Gear oil splashes above a milling head's sliding quill, and this ring must keep it out of the quill and the feed box while holding down the spindle's upper bearings, which push up with 6 kN. From the quill's top face, the bearings' outer rings lie 6 mm down in a 140 mm bore, six M6 threads go 17 mm down on a 157 mm circle, a 120 mm lock nut turns between 6 mm below and 14 mm above, and the spindle offers an 80 mm land from 19 to 33 mm above for an 80 x 100 x 10 lip seal; the 180 mm housing bore ends at a rim 35 mm above the raised quill, and a gear hub begins at 38 mm. The quill travels 80 mm down, where an open slot in that bore reaches up to 26 mm above its top face and the shallow recess round it to 28 mm, and 60 rings are needed a year.

The ring works as a piston, turned from C45 tube and blackened. What sets its height is the slot: the groove for a 175 x 3 O-ring starts 29 mm above the quill, so at full stroke the seal is still 3 mm above the slot's edge and 1 mm above the recess round it. The top stands at 36 mm, 1 mm over the bore's rim when raised, and lifts oil that got in back out.

A 139.96 mm spigot reaches down to the bearings and has its own O-ring. A 0.3 mm gap is left at the quill's face, so the six M6 screws clamp the bearings and not the joint. The thrust adds 6 / 6 = 1 kN to each, or 1,000 / 20.1 mm² = 50 N/mm². Oil could run down their holes into the gap, and so get round the upper O-ring to the slot; a copper sealing ring, 6 x 10 x 1, therefore goes under each head, and the 8 mm counterbores have room for both.

Inside, a 126 mm room clears the lock nut by 3 mm all round, and a 100 mm seat with a shoulder takes the lip seal. The outside is 179.7 mm, loose enough that the ground quill does the guiding.

The model, in build123d:

```python
"""Quill ring. Clamps the thrust pair and closes the quill like a piston: a lip seal and two O-rings keep gear oil out of quill and feed box.
The origin is the middle of the ring's top face, 36 mm above the quill's. Heights (_Z) count from the head's swivel axis, 46 mm below the raised quill's top face."""

from build123d import *

PLAY = 0.04  # running and sliding fits, off the shaft; ground guides and pilots have half of it
NIP = 0.3  # gap under a cap that clamps a bearing
CLEARANCE = {4: 4.5, 6: 6.6, 8: 9, 12: 13, 16: 16.5}
COUNTERBORE = {4: 8, 6: 11, 8: 14, 12: 20}
O_RING, GUIDE_O_RING = (137, 2, 2.65), (175, 3, 4)  # bore, cord, width of its groove
B7018 = (90, 140, 24, 14.5, 21)
QUILL_SEAL = (80, 100, 10)  # shaft, outside, width
DAM_Z = 81
THRUST_PAIR_Z = 16
QUILL_D = 180
QUILL_Z = (-284, 46)
QUILL_CIRCLE = 164
QUILL_RING_CIRCLE = 157
QUILL_SCREWS = 6
QUILL_RING_Z, QUILL_RING_SINK, QUILL_RING_BORE, QUILL_RING_ROOM_Z, QUILL_SEAL_Z = DAM_Z + 1, 8, 126, 64, 68
O_RING_Z, GUIDE_O_RING_Z = 41.5, 75  # at full stroke the upper one is still above the slot in the housing's bore
DOWN = (Align.CENTER, Align.CENTER, Align.MAX)
CUT = Mode.SUBTRACT


def bolt_circle(d, count, start=0):
    return [Rot(0, 0, start + 360 * k / count) * Pos(d / 2, 0) for k in range(count)]


QUILL_HOLES, QUILL_RING_HOLES = [bolt_circle(d, QUILL_SCREWS, 30) for d in (QUILL_CIRCLE, QUILL_RING_CIRCLE)]


def outline(plane, *corners):
    """A closed outline. A third number rounds that corner, or chamfers it if negative."""
    with BuildSketch(plane) as sketch:
        with BuildLine():
            Polyline(*[corner[:2] for corner in corners], close=True)
        make_face()
        for u, v, size in [corner for corner in corners if len(corner) == 3]:
            vertex = sketch.vertices().sort_by_distance((u, v, 0))[0]
            if size > 0:
                fillet(vertex, size)
            else:
                chamfer(vertex, -size)
    return sketch.sketch


def turned(*corners, zero=0):
    """Half the section of a round piece, as (diameter, height); the height 'zero' becomes the piece's origin."""
    return outline(Plane.XZ, *[(d / 2, z - zero, *edge) for d, z, *edge in corners])


def clip_groove(d, clip, z):
    """The corners of the groove for a circlip or an O-ring, from z upward."""
    groove_d, width = clip[:2]
    return (d, z), (groove_d, z), (groove_d, z + width), (d, z + width)


def bore(d, depth):
    Cylinder(d / 2, depth, align=DOWN, mode=CUT)


def screw_hole(d, depth, sink=0):
    bore(CLEARANCE[d], depth)
    if sink:
        bore(COUNTERBORE[d], sink)


d, joint, spigot, bearing_z = QUILL_D - NIP, QUILL_Z[1] + NIP, B7018[1] - PLAY, THRUST_PAIR_Z + B7018[2]
with BuildPart() as ring:
    revolve(turned((QUILL_SEAL[1], QUILL_RING_Z, -1), (d, QUILL_RING_Z, -1), *reversed(clip_groove(d, GUIDE_O_RING[::2], GUIDE_O_RING_Z)), (d, joint), (spigot, joint),
                   *reversed(clip_groove(spigot, O_RING[::2], O_RING_Z)), (spigot, bearing_z, -0.5),
                   (QUILL_RING_BORE, bearing_z), (QUILL_RING_BORE, QUILL_RING_ROOM_Z), (QUILL_SEAL[1] - 8, QUILL_RING_ROOM_Z),
                   (QUILL_SEAL[1] - 8, QUILL_SEAL_Z), (QUILL_SEAL[1], QUILL_SEAL_Z), zero=QUILL_RING_Z))
    with Locations(*QUILL_RING_HOLES):
        screw_hole(6, QUILL_RING_Z - joint, QUILL_RING_SINK)

result = ring.part
```
